Filtered air leaves our sweeper downward through the deck, close beside the suction mouth, where it would blow litter away. Something has to turn it toward the rear.

Datum is the exhaust hose's axis at the deck's underside; y counts rearward, z up. The hose is 160 mm inside and 176 mm over its ribs, and ends at z = -15. It delivers 0.37 m³/s at about 18 m/s. The deck has two M5 threads at x = ±40, y = -108. The suction hose passes beside it, its near side at x = 110, and the mouth's lifting frame rises to z = -160. Between the two hoses the charging cable, its pilot wire and a rear brake pipe run lengthwise, at x = 92 to 103 and z = -65 to -86. Stones and spray come from below. 150 are needed a year, and a fitter must be able to take it off from underneath.

The air's push is only 1.2 × 0.37 × 18 = 8 N, so shape matters here, not strength. A single strip of 2 mm 5052-H32 aluminium, 170 mm wide, covers the hose's bore and clears the suction hose by 25 mm. The charging cable passes only 7 mm from its edge and the brake pipe 10 mm, and a swaying line would chafe there. That edge must therefore get rubber edge trim, which the model leaves out, before the baffle is fitted.

Ahead of the hose it has a flat foot with two 5.5 mm holes for the M5 screws. From there it drops 30 mm, slopes down and rearward at about 38 degrees, and runs level 85 mm under the deck to 10 mm behind the hose's bore. The front is thus closed toward the mouth, and the slope starts the turn.

The gap at the rear is 70 × 170 mm, or 119 cm², against 201 cm² in the hose. I therefore leave both sides open. Below the hose's end they add about 109 cm² each, nearly two thirds of the whole outlet, so most of the air may escape sideways; whether that disturbs litter needs a trial before the first batch is cut. Laser cutting and three bends make it, with no welding, and bare aluminium stands the spray.

The model, in CadQuery:

```python
"""Exhaust baffle. Hangs under the deck, and turns the air rearward, away from the mouth.
The hose's axis lies at y = 870 here, not at 0 as in the brief; x and z are the same."""

import cadquery as cq

SKIN = 2
HOSE_Y = 870
HOSE_D = 160
BAFFLE = (170, 85)
CLEAR = {3: 3.4, 4: 4.5, 5: 5.5, 6: 6.6, 8: 9, 10: 11, 12: 13.5}  # ISO 273 medium


def folded(points, thickness, width):
    """A sheet that lies to the left of points (y, z), centred on x = 0; each bend's inside radius is one thickness."""
    ways = [(cq.Vector(*b) - cq.Vector(*a)).normalized() for a, b in zip(points, points[1:])]
    far, bends = [], []
    for p, a, b in zip(points, ways[:1] + ways, ways + ways[-1:]):
        shift = cq.Vector(-a.y - b.y, a.x + b.x) * (thickness / (1 + a.dot(b)))
        q = (p[0] + shift.x, p[1] + shift.y)
        far.append(q)
        turn = a.cross(b).z
        if abs(turn) > 1e-9:
            inside, outside = (q, p) if turn > 0 else (p, q)
            bends += [(inside, thickness), (outside, 2 * thickness)]

    sheet = cq.Workplane("YZ").polyline(points + far[::-1]).close().extrude(width / 2, both=True)
    for (v, w), radius in bends:
        sheet = sheet.edges("|X").edges(cq.selectors.NearestToPointSelector((0, v, w))).fillet(radius)
    return sheet


BAFFLE_SCREWS = [(s * 40, HOSE_Y - HOSE_D / 2 - 28) for s in (1, -1)]

width, depth = BAFFLE
y = BAFFLE_SCREWS[0][1]
line = [(HOSE_Y + HOSE_D / 2 + 10, -depth), (y + depth, -depth), (y + 14, -30), (y + 14, 0), (y - 12, 0)]
screw_holes = cq.Workplane("XY").pushPoints(BAFFLE_SCREWS).circle(CLEAR[5] / 2).extrude(-SKIN)
baffle = folded(line, SKIN, width).cut(screw_holes)

result = baffle
```
